Front half of a drone's fuselage skin: keeps rain off the electronics and carries no flight load. 100 a year.

Datum: x from the centre plane, y aft, z up (mm).
- Frame: side plates' outer faces x ±57; nose face y −141. M3 screws through each flank at y −55, z 288.
- Payload bushes, 7 diameter, 2 long, pass the nose at x ±23, z 265.
- Arm shanks, 20 diameter, point 33° ahead of abeam. Their shoulders centre on (±95.9, −134.7, 265); a 28 mm foam washer fills 2 mm inboard of each.
- Lid: gasket underside z 372; rebate x ±61.5, from y −143.5. Ahead of that its nose reaches y −150, underside z 370.
- Rear skin: tongue from y −40 to −35, outer face 1.15 inside the surface.
- Belly hatch: opening 103 x 87 centred on y −34, shared with the rear skin; foam seat at z 250.9.
- Well drains: foam rings, 5 bore, on the inner walls (x ±59) at y −102.5, z 320.2.

The skin carries no flight load but has several openings and two slanted arm roots. At 100 a year that suits sintered PA12: no mould, and no draft to work into the shape.

The walls are 2 mm. The box is 122 mm wide, which leaves 0.5 mm a side in the lid's rebate. Each arm root gets a hollow fairing 33.4 mm high, ending in a 3 mm wall that the foam washer presses on. Its 21.6 mm hole clears the shank by 0.8 mm all round, so the arm never touches the skin.

At the flank screws, 9 mm bosses reach in to 0.1 mm from the side plates, so tightening doesn't bend the wall. The nose holes are 7.4 mm for the bushes, which take the bolt force past the nylon.

The rear edge thins to a 0.85 mm outer tongue over the rear skin's, with 0.3 mm between them for sealant. The cut behind this tongue has its lower corners rounded to 2.15 mm, which leaves 0.85 mm all the way round. Square ones would break through the skin's 3 mm outer rounding by 0.04 mm and split the tongue at both. Half of the hatch's ledge is built in, 1.6 mm thick. A small chin stands under the lid's nose.

The model, in build123d:

```python
"""Front hull."""

import math
from functools import cache
from build123d import *

FRONT_MOTOR, FRONT_HEADING = (355, -303, 265), -33  # arms at +x: rotor axis at the arm's height, and its direction
REAR_MOTOR, REAR_HEADING = (305, 303, 301), 49
FRONT_Z = FRONT_MOTOR[2]
ARM = 309  # from the fork's shoulder to the rotor axis
CLEAR = {2.2: 2.5, 2.5: 2.9, 3: 3.4, 4: 4.5, 5: 5.5}
PRINT_PLAY, PRINT_GLUE = 0.5, 0.2  # room on each side of a sintered piece: free, and bonded
HULL_X, HULL_FRONT, HULL_REAR, HULL_BOTTOM, HULL_TOP = 61, -143, 115, 248, 372
WALL = 2
HULL_SEAM, HULL_LAP = -35, 5  # in two lengths to suit the powder bed
FAIRING_HALF, FAIRING_FLARE = 16.7, 35
FOAM_GAP = 2
FRONT_FAIRING_END, REAR_FAIRING_END = -FOAM_GAP, -6
FORK_SEAL_D = 28
HATCH_POST = 8
HATCH_MARGIN = 1.5
HATCH_RIM = 3.5
LEDGE_TOP = 252.5
HULL_SCREW_YS, HULL_SCREW_Z = (-55, 95), 288
NOSE_SCREW_X, NOSE_SCREW_Z = 23, 265
MOUNT_BUSH = (7, 4.5)
LID_FRONT = -150
LID_BOTTOM = 370
FRAME_X, SIDE_T, YOKE_T, DECK_T = 55, 2, 24, 1.5
SIDE_TOP = 316.5
DECK_Z = FRONT_Z + YOKE_T / 2
SHANK_D = 20
BOARD_T = 1.6
PACK_FRONT = -101
TRAY_WALL = 1.5
DRAIN_Y = PACK_FRONT - 1.5
DRAIN_Z = SIDE_TOP + TRAY_WALL + 2.2
DRAIN_SEAL = (12, 5)
POWER_Y = -34
POWER_BOARD = (100, 84)
POWER_DROP = 20
POWER_Z = DECK_Z + DECK_T - POWER_DROP - BOARD_T
HATCH_Z = POWER_Z - HATCH_POST
UP = (Align.CENTER, Align.CENTER, Align.MIN)
DOWN = (Align.CENTER, Align.CENTER, Align.MAX)
SIDES = (-1, 1)


def sin(angle):
    return math.sin(math.radians(angle))


def tan(angle):
    return math.tan(math.radians(angle))


def facing(point, way):
    """A place whose z points along way."""
    return Location(Plane(point, z_dir=way))


def mirrored(half):
    """The right half of an outline, followed by its left half."""
    return [*half, *[(-x, *rest) for x, *rest in reversed(half)]]


def corners(points):
    """Each corner (x, y) as its points: one if it is sharp, two with a chamfer (x, y, size), three with a radius (x, y, -radius)."""
    result = []
    for before, (x, y, *size), after in zip(points[-1:] + points[:-1], points, points[1:] + points[:1]):
        p = Vector(x, y)
        a, b = (Vector(*before[:2]) - p).normalized(), (Vector(*after[:2]) - p).normalized()
        if not size:
            result.append([p])
        elif size[0] > 0:
            result.append([p + a * size[0], p + b * size[0]])
        else:
            half, r = a.get_angle(b) / 2, -size[0]
            result.append([p + a * r / tan(half), p + (a + b).normalized() * (r / sin(half) - r), p + b * r / tan(half)])
    return result


def outline(points):
    """A flat face through corners."""
    spots, edges = corners(list(points)), []
    for here, following in zip(spots, spots[1:] + spots[:1]):
        if len(here) > 1:
            edges.append(Edge.make_line(*here) if len(here) == 2 else Edge.make_three_point_arc(*here))
        if (following[0] - here[-1]).length > 1e-6:
            edges.append(Edge.make_line(here[-1], following[0]))
    face = Face(Wire(edges))
    return face if face.normal_at().Z > 0 else -face


def lathe_section(points):
    return Plane.XZ * outline(points)


def block(x0, x1, y0, y1, z0, z1, mode=Mode.ADD):
    with Locations(((x0 + x1) / 2, (y0 + y1) / 2, (z0 + z1) / 2)):
        Box(abs(x1 - x0), abs(y1 - y0), abs(z1 - z0), mode=mode)


def boss(places, diameter, height):
    with Locations(*places):
        Cylinder(diameter / 2, height, align=UP)


def bore(places, diameter, depth):
    """Flat-bottomed holes, down the z of each place."""
    with Locations(*places):
        Cylinder(diameter / 2, depth, align=DOWN, mode=Mode.SUBTRACT)


def arm_root(motor, heading, side):
    heading = heading if side > 0 else 180 - heading
    return Location((side * motor[0], motor[1], motor[2]), (0, 0, heading)) * Pos(-ARM, 0, 0)


def on_arm(root, along, across=0):
    """Plan position of a point on an arm."""
    p = (root * Pos(along, across, 0)).position
    return p.X, p.Y


AXIAL = Location(Plane((0, 0, 0), x_dir=(0, 1, 0), z_dir=(1, 0, 0)))
ROOTS = [arm_root(motor, heading, side) for motor, heading in ((FRONT_MOTOR, FRONT_HEADING), (REAR_MOTOR, REAR_HEADING)) for side in SIDES]
HULL_SCREWS = [(y, HULL_SCREW_Z) for y in HULL_SCREW_YS]
NOSE_SEATS = [facing((side * NOSE_SCREW_X, HULL_FRONT, NOSE_SCREW_Z), (0, -1, 0)) for side in SIDES]
DRAINS = [(DRAIN_Y, DRAIN_Z)]


def on_flanks(x, spots):
    """Places on both sides of the fuselage, facing outward."""
    return [facing((side * x, y, z), (side, 0, 0)) for side in SIDES for y, z in spots]


def fairing(front, inset=0):
    """The root fairing at +x, or with an inset the room inside it."""
    root, end = (ROOTS[1], FRONT_FAIRING_END) if front else (ROOTS[3], REAR_FAIRING_END)
    half, inner, end = FAIRING_HALF - inset, HULL_X - 12, end - 1.5 * inset
    nose, tail = on_arm(root, end, -half), on_arm(root, end, half)
    if front:
        first = [(inner, HULL_FRONT + 0.3 + inset), (72, HULL_FRONT - 0.7 + inset), nose]
        second = [tail, (73 - inset, -91 - inset / 2), (HULL_X - 2 - inset, -44)]
    else:
        first = [(inner, -22 + 2 * inset), (82 - inset, 20 + inset / 2), nose]
        second = [tail, (72, 65 - inset), (inner, 61 - inset)]
    with BuildPart() as part:
        with BuildSketch(Plane.XY.offset(root.position.Z)):
            with BuildLine():
                ThreePointArc(*first)
                Line(nose, tail)
                ThreePointArc(*second)
                Polyline(second[-1], (inner - 10, second[-1][1]), (inner - 10, first[0][1]), first[0])
            make_face()
        extrude(amount=half, both=True)
        fillet(part.edges().filter_by(GeomType.CIRCLE), (5 if front else 8) - inset)
        taper = [(0, end + 1), (half + 0.3 - tan(FAIRING_FLARE), end + 1), (half + 0.3 + 150 * tan(FAIRING_FLARE), end - 150), (0, end - 150)]
        add(root * AXIAL * Solid.revolve(lathe_section(taper), 360, Axis.Z), mode=Mode.INTERSECT)
    return part.part


def hull_box(inset, top):
    with BuildPart() as part:
        x = HULL_X - inset
        block(-x, x, HULL_FRONT + inset, HULL_REAR - inset, HULL_BOTTOM + inset, top)
        fillet(part.edges().filter_by(Axis.Z) + part.edges().group_by(Axis.Z)[0], 3 - inset)
    return part.part


def rounded(width, length, radius):
    return outline(mirrored([(width / 2, -length / 2, -radius), (width / 2, length / 2, -radius)]))


def hatch_plan(grow):
    """The opening by which the power board leaves."""
    return rounded(*[size + 2 * (HATCH_MARGIN + grow) for size in POWER_BOARD], 3 + grow)


@cache
def hull_shell():
    with BuildPart() as hull:
        add(hull_box(0, HULL_TOP))
        for front in (True, False):
            add([fairing(front), fairing(front).mirror(Plane.YZ)])
        add(hull_box(WALL, HULL_TOP + 1), mode=Mode.SUBTRACT)
        for front in (True, False):
            add([fairing(front, WALL), fairing(front, WALL).mirror(Plane.YZ)], mode=Mode.SUBTRACT)
        boss([root * AXIAL * Pos(0, 0, REAR_FAIRING_END - 1) for root in ROOTS[2:]], FORK_SEAL_D, 1 - REAR_FAIRING_END - FOAM_GAP)
        bore([root * AXIAL for root in ROOTS], SHANK_D + 1.6, 12)
        boss(on_flanks(FRAME_X + SIDE_T + 0.1, HULL_SCREWS), 9, WALL + 1)
        bore(on_flanks(HULL_X, HULL_SCREWS), CLEAR[3], 5)
        belly = Pos(0, POWER_Y, HULL_BOTTOM)  # ledge for the hatch
        extrude(belly * Pos(0, 0, 1) * hatch_plan(HATCH_RIM + PRINT_PLAY + 1.5), LEDGE_TOP - HULL_BOTTOM - 1)
        extrude(belly * hatch_plan(HATCH_RIM + PRINT_PLAY), HATCH_Z + FOAM_GAP - HULL_BOTTOM, mode=Mode.SUBTRACT)
        extrude(belly * hatch_plan(0), LEDGE_TOP - HULL_BOTTOM, mode=Mode.SUBTRACT)
    return hull.part


with BuildPart() as hull:
    add(hull_shell())
    block(-150, 150, HULL_SEAM, 200, 0, 500, Mode.SUBTRACT)
    lap = WALL / 2 - 0.15
    behind = outline(mirrored([(HULL_X - lap, HULL_BOTTOM + lap, lap - 3), (HULL_X - lap, 500)]))  # follows the skin's rounding, so that the tongue stays whole
    extrude(Plane.XZ * behind, HULL_LAP + 0.2 - HULL_SEAM, mode=Mode.SUBTRACT)
    chin = LID_BOTTOM - PRINT_PLAY
    for half, drop in ((HULL_X - 3, 5), (41, 9)):
        with BuildSketch(Plane.YZ):
            Polygon((HULL_FRONT + 1, chin), (LID_FRONT + 1.5, chin), (LID_FRONT + 1.5, chin - 1), (HULL_FRONT + 1, chin - drop - 1), align=None)
        extrude(amount=half, both=True)
    bore(NOSE_SEATS, MOUNT_BUSH[0] + 2 * PRINT_GLUE, WALL)
    bore(on_flanks(HULL_X, DRAINS), DRAIN_SEAL[1], WALL)  # drains of the battery well

result = hull.part
```
